- Valve body in a dispenser's arm: sends acid to the nozzle or back to the bottle.
- Datum: where the upright plug crosses the level outlet. Rear is toward the pump.
- Plug: 1:5 taper, 11 mm at the datum, wider upward, from 6 mm above to 15.4 mm below. About 30 N draws it down against a 10 mm washer under the body, 16 mm below. It has a 2.5 mm cross bore and, a quarter turn round, a 2.5 mm groove from the outlet down to the return. It bears on 12 mm of its length: 9 mm round the cross bore and the lowest 3 mm.
- Rear: a 9.1 mm outlet spigot ends at 20.5 mm. A 5.1 mm return nipple, 11 mm lower, ends at 22.5 mm.
- Pressed-in ball seat, 8.6 x 4 mm, from 16.5 mm; 6 mm ball; 5 mm spring from 7 mm.
- Front: a 3 mm tube ends at 7 mm.
- Arm guides hold a 3 mm plate 17.5 mm to the rear, beyond 8 mm each side; walls 24 mm apart. The arm's floor, 19 mm below, has a 13 mm hole round the plug's axis and must stop after lifting 3.5 mm.
- 2 bar, strong acids, 15 to 40 °C; 3,000 yearly.

Acid fills this branching part, so it must be a fluoropolymer. PFA can be injection moulded, which saves cutting the shape from a block. Moulding and annealing move the sizes, so the plug's taper and the sockets are bored afterwards.

The taper lets the plug sink as it wears and stay tight. Its barrel has 2 mm walls. At the 12.5 mm top, 2 bar would make 0.2 x 6.25 / 2 = 0.6 MPa. The plug loads it more: without friction, 30 N wedges outward with 30 / 0.1 = 300 N, a hoop pull of 300 / 2π = 48 N. Over the 12 mm that bear, this makes 48 / (12 x 2) = 2 MPa. Both together stay far below PFA's yield, about 14 MPa at 23 °C.

The outlet is one straight line of steps: a 9 mm socket for the spigot, 8.5 mm for the ball seat, then a 7.2 mm chamber. The 8.6 mm seat passes the spigot's socket without scraping its sealing wall. The return socket is 5 mm.

Pressure on both sockets pushes the body forward with 0.2 x 83 = 17 N. Fins 3 mm thick and 21 mm over both carry this into the guides, so the tube doesn't. They end 15.5 mm below the outlet and so stop the arm's lift at 3.5 mm.

The part in build123d (millimetres):

```python
"""Recirculation body."""

from build123d import *

WALL = 2
PLAY = 0.3
TAPER = 0.55  # degrees of draft on deep walls
BOTTLE_H = 225
BLOCK_D = 34
PORT_DEPTH = 11
OUTLET_H = 37
RETURN_H = 26
NIPPLE_D = 5
PLUG_IN = 5
NIPPLE_L = 20
OUTLET_Z = BOTTLE_H + OUTLET_H
THIN_TUBE = (3, 2)
TUBE_GRIP = 0.2
LEAD_IN = 0.4
DISCHARGE_L = 28
SPIGOT_D = 9
OUTLET_SEAT_D = 8.5
OUTLET_CHAMBER_D = 7.2
SEAT_L = 4
SPRING_D = 5
ARM_Z = 243
PLUG_X = -54.5
ARM_LIFT = 3.5
FIN_X = -37
FIN_T = 3
FIN_W = 21
PLUG_D = 11
PLUG_TAPER = 1 / 5
WAY_D = 2.5
BARREL_TOP, BARREL_FOOT, BARREL_REAR, BARREL_FRONT, INLET_BARREL_D = 7.5, -16, 29.5, -15, 14
RETURN_BARREL_D = 8
SPRING_FLOOR = 7
TUBE_SOCKET = 8
RETURN_DROP = OUTLET_H - RETURN_H
NIPPLE_FLOOR = PLUG_IN - BLOCK_D / 2 - NIPPLE_L - PLAY - PLUG_X
PORT_X = PORT_DEPTH - BLOCK_D / 2
SEAT_X = PORT_X - DISCHARGE_L
CUT = Mode.SUBTRACT


def turned(profile, mode=Mode.ADD, plane=Plane.XZ, arc=360):
    """Revolves (r, z) points about the plane's upright; (r, z, R) rounds a corner, (r, z, rm, zm) ends an arc."""
    with BuildSketch(plane) as section:
        with BuildLine():
            for a, b in zip(profile, [*profile[1:], profile[0]]):
                ThreePointArc(a[:2], b[2:], b[:2]) if len(b) == 4 else Line(a[:2], b[:2])
        make_face()
        for r, z, radius in (p for p in profile if len(p) == 3):
            fillet(section.vertices().sort_by_distance((r, z))[0], radius)
    return revolve(section.sketch, Axis(plane.origin, plane.y_dir), arc, mode=mode)


def along_x(z):
    """The plane in which a profile (r, x) is turned about a level axis at that height."""
    return Plane((0, 0, z), x_dir=(0, 0, 1), z_dir=(0, 1, 0))


def cone(z, over=0):
    """A point on the 1:5 taper of the plug's bore, or so far outside it."""
    return (PLUG_D + PLUG_TAPER * z) / 2 + over, z


stock = 0

way, seat, chamber, thin = WAY_D / 2, SEAT_X - SEAT_L - PLUG_X, OUTLET_CHAMBER_D / 2, (THIN_TUBE[0] - TUBE_GRIP) / 2
fin_foot = ARM_Z + ARM_LIFT - OUTLET_Z

def socket(size, floor, mouth, lead_in):
    return [(size / 2 - 1.5 * stock, floor), (size / 2 - stock, mouth - lead_in - stock), (size / 2 + lead_in, mouth)]

with BuildPart() as piece:
    turned([(0, BARREL_FOOT), cone(BARREL_FOOT, WALL), cone(BARREL_TOP, WALL), (0, BARREL_TOP)])
    turned([(0, BARREL_FRONT), (thin + WALL, BARREL_FRONT), (thin + WALL, 0), (chamber + WALL, 0), (chamber + WALL, seat - 2), (INLET_BARREL_D / 2, seat - 1),
            (INLET_BARREL_D / 2, BARREL_REAR), (0, BARREL_REAR)], plane=along_x(0))
    Box(BARREL_REAR, 2 * WALL, RETURN_DROP, align=(Align.MIN, Align.CENTER, Align.MAX))
    turned([(0, 0), (RETURN_BARREL_D / 2, 0), (RETURN_BARREL_D / 2, BARREL_REAR), (0, BARREL_REAR)], plane=along_x(-RETURN_DROP))
    with BuildSketch(Plane.XZ), Locations((FIN_X - PLUG_X, fin_foot)):  # fins slide in the arm's guides, take the thrust, and end its lift
        Rectangle(FIN_T, BARREL_TOP - fin_foot, align=(Align.CENTER, Align.MIN))
    extrude(amount=FIN_W / 2, both=True, taper=TAPER)
    turned([(0, BARREL_FOOT), cone(BARREL_FOOT, -stock), cone(BARREL_TOP, -stock), (0, BARREL_TOP)], CUT)
    turned([(0, BARREL_FRONT), (thin + LEAD_IN, BARREL_FRONT), (thin, BARREL_FRONT + LEAD_IN), (thin, BARREL_FRONT + TUBE_SOCKET),
            (THIN_TUBE[1] / 2, BARREL_FRONT + TUBE_SOCKET), (THIN_TUBE[1] / 2, 0), (way, 0), (way, SPRING_FLOOR), (SPRING_D / 2 + 0.2, SPRING_FLOOR),
            (chamber - 0.1, SPRING_FLOOR + 2), (chamber, seat), *socket(OUTLET_SEAT_D, seat, seat + SEAT_L, 0)[:2],
            *socket(SPIGOT_D, seat + SEAT_L, BARREL_REAR, LEAD_IN), (0, BARREL_REAR)], CUT, along_x(0))
    turned([(0, 0), (way - 0.1, 0), (way + 0.25, NIPPLE_FLOOR), *socket(NIPPLE_D, NIPPLE_FLOOR, BARREL_REAR, LEAD_IN), (0, BARREL_REAR)], CUT, along_x(-RETURN_DROP))

result = piece.part
```
